- Rotating tool plate of a 180° air-driven table. Depths in mm from the tool face; angles clockwise, looking at that face.
- Tooling: four M4 on a 37 circle at 45° and every 90°; spigot 26; pin 3 on the same circle at 112.5°, all from the scale's zero.
- Stop lever behind it: hub 20 across, end at 11.8; four M4 × 10 screws on a 9 square; two 3 mm dowels, 7 off axis at 180 and 270°, reaching up to 9.
- A collar, 20.1 to 23.5 across, lies at 13.5 and must be clamped by this part.
- Housing: rim 46 across at 13, with an index mark. Four screw heads on a 36.6 circle reach up to 12.85 and need a 2 mm key from the front.
- Loads: 50 N across, 60 N pushing, 30 N pulling; 13 N·m at each stop.
- The angle must be readable over 190°.
- 3,000 a year.

At each stop the dowels carry 13 N·m on a 7 mm radius, or 930 N each. On about 2.15 mm of engaged length that is some 145 MPa, which 6061-T6 takes. Aluminium also keeps the inertia that must be stopped low. The part is turned from bar, drilled and slotted.

It is 46 mm across, like the housing's rim, and its back stops at 12.5 mm, clear of the screw heads. Only a 26 mm hub goes on to 13.5, where it presses on the collar. The pilot's floor is 0.3 mm clear of the lever, so the clamp force goes through the collar.

The M4 heads sit in a 23 mm well, level with the floor of the 26 mm recess, so a tool's spigot clears them. Four 6.4 mm holes let the key reach the housing's screws.

The scale has a mark every 2°, longer every 10°, for 104° each side of zero. It lies on a rim relieved by 0.2 mm.

CAD program (CadQuery, mm):

```python
"""Table."""

import cadquery as cq
from math import radians, tan

# Drillings: d, depth, mouth, thread, thread_depth
DRILL_POINT = 140
EDGE = 0.3
FRONT_BEARING_BORE_R = 10
TABLE_R = 23
TABLE_REGISTER = 4.5
SCALE_R = 22.8
TABLE_THICKNESS = 12.5
TABLE_HUB_R = 13
TABLE_LENGTH = 13.5
CENTRING_R = 13
CENTRING_DEPTH = 3
WELL_R = 11.5
WELL_DEPTH = 7
PILOT_FLOOR = 11.5
TOOL_CIRCLE_R = 18.5
TOOL_THREAD = (3.3, 10, 4.4, 4, 8)
TOOL_THREAD_ANGLE = 45
ACCESS_HOLE = (6.4, TABLE_LENGTH, 6.8)
SLOT_ANGLE = 112.5
SLOT_WIDTH = 3
SLOT_LENGTH = 5
SLOT_DEPTH = 3.5
TABLE_SCREW_PITCH = 9
TABLE_SCREW_HOLE = (4.5, 5, 4.5)
DOWEL_D = 3  # two of them carry the 13 N m of a stop
DOWEL_PLACES = ((7, 0), (0, 7))  # on the lever; they let the table go on one way only
DOWEL_SOCKET = (DOWEL_D + 0.05, 3.1, 3.3)
TICK_STEP = 2
TICKS_A_SIDE = 52
TICKS_A_LONG = 5
TICK_SHORT = 2.2
TICK_LONG = 3
TICK_ANGLE = 60
TICK_DEPTH = 0.25
TABLE_RIM = [(TABLE_R - EDGE, 0), (TABLE_R, EDGE), (TABLE_R, TABLE_REGISTER)]
TABLE_BACK = [(TABLE_HUB_R, TABLE_LENGTH), (TABLE_HUB_R, TABLE_THICKNESS), (SCALE_R, TABLE_THICKNESS), (SCALE_R, TABLE_REGISTER + TABLE_R - SCALE_R)]
TABLE_WELL = [(CENTRING_R + EDGE, 0), (CENTRING_R, EDGE), (CENTRING_R, CENTRING_DEPTH), (WELL_R + EDGE, CENTRING_DEPTH),
              (WELL_R, CENTRING_DEPTH + EDGE), (WELL_R, WELL_DEPTH)]
TABLE_PILOT = [(FRONT_BEARING_BORE_R + EDGE, TABLE_LENGTH), (FRONT_BEARING_BORE_R, TABLE_LENGTH - EDGE), (FRONT_BEARING_BORE_R, PILOT_FLOOR)]


def revolved(*points):
    """A closed outline of (radius, z) points, revolved about Z."""
    return cq.Workplane("XZ").polyline(points).close().revolve(360, (0, 0, 0), (0, 1, 0))


def drilled(d, depth, mouth, thread=0, thread_depth=0):
    """The room that a countersunk, drilled and perhaps tapped hole takes, down from z = 0."""
    r, top_r = d / 2, (thread or d) / 2
    wall = [(mouth / 2, 0)]
    if mouth / 2 > top_r:
        wall.append((top_r, top_r - mouth / 2))
    if thread:
        wall += [(top_r, -thread_depth), (r, -thread_depth)]
    return revolved((0, 0), *wall, (r, -depth), (0, -depth - r / tan(radians(DRILL_POINT / 2))))


def at_each(places, room):
    """The same room at every place on the stack."""
    return places.eachpoint(lambda loc: room.val().moved(loc), True)


def tick(length):
    """The vee that the engraver cuts, down from the back of the table, at angle 0."""
    half = 2 * TICK_DEPTH * tan(radians(TICK_ANGLE / 2))
    return (
        cq.Workplane("XY", origin=(SCALE_R, 0, TABLE_THICKNESS))
        .polyline([(-TICK_DEPTH, 0), (TICK_DEPTH, half), (TICK_DEPTH, -half)])
        .close()
        .extrude(-length)
    )


table = revolved(*TABLE_RIM, *TABLE_BACK[::-1], *TABLE_PILOT, (0, PILOT_FLOOR), (0, WELL_DEPTH), *TABLE_WELL[::-1])

# Tool face: four M4 threads, four holes that reach the button screws, and a pin slot
for start, hole in ((TOOL_THREAD_ANGLE, TOOL_THREAD), (0, ACCESS_HOLE)):
    room = drilled(*hole).rotate((0, 0, 0), (1, 0, 0), 180)
    table = table.cut(at_each(cq.Workplane("XY").polarArray(TOOL_CIRCLE_R, start, 360, 4), room))
table = table.cut(
    cq.Workplane("XY")
    .transformed(rotate=(0, 0, SLOT_ANGLE))
    .center(TOOL_CIRCLE_R, 0)
    .slot2D(SLOT_LENGTH, SLOT_WIDTH)
    .extrude(SLOT_DEPTH)
)
pilot_floor = cq.Workplane("XY", origin=(0, 0, PILOT_FLOOR))
table = table.cut(at_each(pilot_floor.rarray(TABLE_SCREW_PITCH, TABLE_SCREW_PITCH, 2, 2), drilled(*TABLE_SCREW_HOLE)))
table = table.cut(at_each(pilot_floor.pushPoints([(-x, -y) for x, y in DOWEL_PLACES]), drilled(*DOWEL_SOCKET)))

# Scale
marks = range(-TICKS_A_SIDE, TICKS_A_SIDE + 1)
for length, long in ((TICK_SHORT, False), (TICK_LONG, True)):
    vee = tick(length).val()
    ticks = [vee.rotate((0, 0, 0), (0, 0, 1), k * TICK_STEP) for k in marks if (k % TICKS_A_LONG == 0) == long]
    table = table.cut(cq.Workplane("XY").newObject(ticks))

result = table
```
